A formed plastic deck cover stands on the flat sheet-metal hood of a patrol robot, and rain must not creep in under its foot. The cover's wall is 3 mm thick, and posts hold its foot 3.5 mm above the hood. Seen from above, with x forward from the drive axle, the foot follows a six-cornered outline through (77, ±85), (-15, ±270) and (-595, ±270), with corners of 8 mm radius. That is the line at the hood's surface: the walls lean inward, so the foot itself lies slightly inside it, by up to 2 mm along the two slanting flanks at the front. The hood has a large opening inside this outline, whose front edge lies at x = 64. Forward of x = -318 its side edges, at y = ±270, fold down with a 5 mm outer radius. At the rear end of each fold a relief notch, from x = -321 to -318, goes through the sheet from the edge in to y = ±263; it is open below to spray from the wheels. The cover is lifted off now and then for service. One seal per robot, 200 a year.

The gap is fixed at 3.5 mm, but a formed cover's foot is never quite flat. I choose 5 mm foam, which is squeezed by 1.5 mm, or 30%, and can follow some waviness. Along the folded side edges the gap grows, and only about the inner half of the wall still presses on the foam; that is the seal's weak place. A soft foam also keeps the load on the thin plastic low.

The ring is 9.5 mm wide and starts 0.5 mm inside the outline, so it hardly shows, except along the two slanting flanks, where the leaning wall leaves about 1.5 mm of foam in sight. The width is over three times the wall's thickness, which allows for a cover that sits slightly off, and it stays on the 13 mm of sheet in front of the opening. It is laser-cut in one piece from self-adhesive sheet, so there is no joint to leak, and it stays on the hood when the cover comes off.

The two relief notches set the ring's inner edge. At 7 mm inside the outline it would lie exactly at their inner ends, with no sheet left there to stick to, and spray could come up inside the cover. I put it 10 mm inside the outline, which leaves 3 mm of sheet under the ring behind each notch; there the adhesive alone holds the foam down, as the wall presses farther out. The ring still ends 3 mm short of the opening's front edge.

The part in CadQuery (millimetres):

```python
"""Deck gasket."""

import cadquery as cq

DECK_Y, DECK_REAR = 270, -595
DECK_R = 8
DECK_CORNER_X, DECK_NOSE_X, DECK_NOSE_Y = -15, 77, 85  # foot of the deck's prow
GASKET_T = 5


def both_sides(points):
    """The points and their mirror image across u."""
    return [*points, *((u, -v) for u, v in reversed(points))]


def deck_foot(inset):
    """The deck cover's outline on the hood, as thick as the gasket."""
    r = max(DECK_R, inset + 1)  # the inset takes its own size off each corner's radius
    return (
        cq.Workplane("XY")
        .polyline(both_sides([(DECK_NOSE_X, DECK_NOSE_Y), (DECK_CORNER_X, DECK_Y), (DECK_REAR, DECK_Y)]))
        .close()
        .offset2D(-inset)
        .extrude(GASKET_T)
        .edges("|Z")
        .fillet(r - inset)
    )


def make_deck_gasket():
    return deck_foot(0.5).cut(deck_foot(10))  # the hood's relief notches reach 7 inside the outline


result = make_deck_gasket()
```
